We need the piece that joins a folding leg to the top frame of a portable grill cart and also carries one foot of the grill's bowl. Take the leg's pivot axis and the beam's inner face as datums.

- Beam: horizontal steel tube, flat-oval, 40 mm high. Its middle is 44.2 mm above the axis and its top 64.2 mm above.
- Leg: turns on a 12 mm sleeve, clamped to your piece by an M8 bolt. The leg's middle plane is 12.5 mm inward of the beam's face and its outer side 2.5 mm. Its end sweeps a 31 mm radius about the axis.
- Bowl foot: its sole is level with the beam's top. A 6.3 mm screw enters it from below, directly above the axis and 32 mm inward.

Loads are 210 N from the leg, in any direction in its plane, and 50 N from the bowl. It works outdoors. We need 60,000 a year.

The leg leaves only 2.5 mm beside the beam, so the lug is a flat 2 mm plate, blanked, bent once and welded to the beam's inner face. The steel is S355, with ample reserve. The leg pulls off-centre: 210 N x 11.5 mm on a section 50 mm wide and 2 mm thick gives about 73 MPa, even if all of the load hangs straight down.

The plate is rounded below the pivot and has an 8.4 mm hole for the bolt. At the level of the beam's top it bends inward into a tab 44 mm deep, which passes well above the leg's sweep. The bowl's 50 N bends the tab with about 47 MPa.

The tab's hole is 8 mm for a 6.3 mm screw. That play takes up the scatter of welding, so the bowl's foot still finds its screw. The piece is powder-coated with the frame.

The model, in CadQuery:

```python
"""Pivot lug. The origin is on the pivot axis at the beam's inner face; Y points up and Z inward.

In the names of the constants, Y and Z are the cart's: Y across it and Z up.
"""

from math import radians, sin
import cadquery as cq

SHEET = 2
BOLT_HOLE = 8.4
TUBE_W = 20
TUBE_H = 40
BEAM_Y = 137
BEAM_Z = 691
WHEEL_R = 101.5
LEG_ANGLE = 52
UPPER_ARM = 268
WHEEL_ARM = 424
SIN = sin(radians(LEG_ANGLE))
CROSS_Z = WHEEL_R + WHEEL_ARM * SIN
PIVOT_Z = CROSS_Z + UPPER_ARM * SIN
BEAM_IN, BEAM_TOP = BEAM_Y - TUBE_W / 2, BEAM_Z + TUBE_H / 2
FOOT_Y = 95


def tab_plate(height, below, half, radius):
    """A plate on the beam's inner face, with a tab on top that carries a foot of the bowl."""
    return (
        cq.Workplane("YZ")
        .moveTo(-below, 0)
        .lineTo(height - 2 * SHEET, 0)
        .tangentArcPoint((height, 2 * SHEET), relative=False)
        .lineTo(height, 44)
        .lineTo(height - SHEET, 44)
        .lineTo(height - SHEET, 2 * SHEET)
        .tangentArcPoint((height - 2 * SHEET, SHEET), relative=False)
        .lineTo(-below, SHEET)
        .close()
        .extrude(half, both=True)
        .edges("|Z and <Y")
        .fillet(radius)
        .edges("|Y and >Z")
        .fillet(8)
        .faces(">Y")
        .workplane(origin=(0, 0, BEAM_IN - FOOT_Y))
        .hole(8)  # takes up the scatter of welding
    )


def pivot_lug():
    plate = tab_plate(BEAM_TOP - PIVOT_Z, 25, 25, 24.5)
    return plate.faces("<Z").workplane(origin=(0, 0, 0)).hole(BOLT_HOLE)


result = pivot_lug()
```
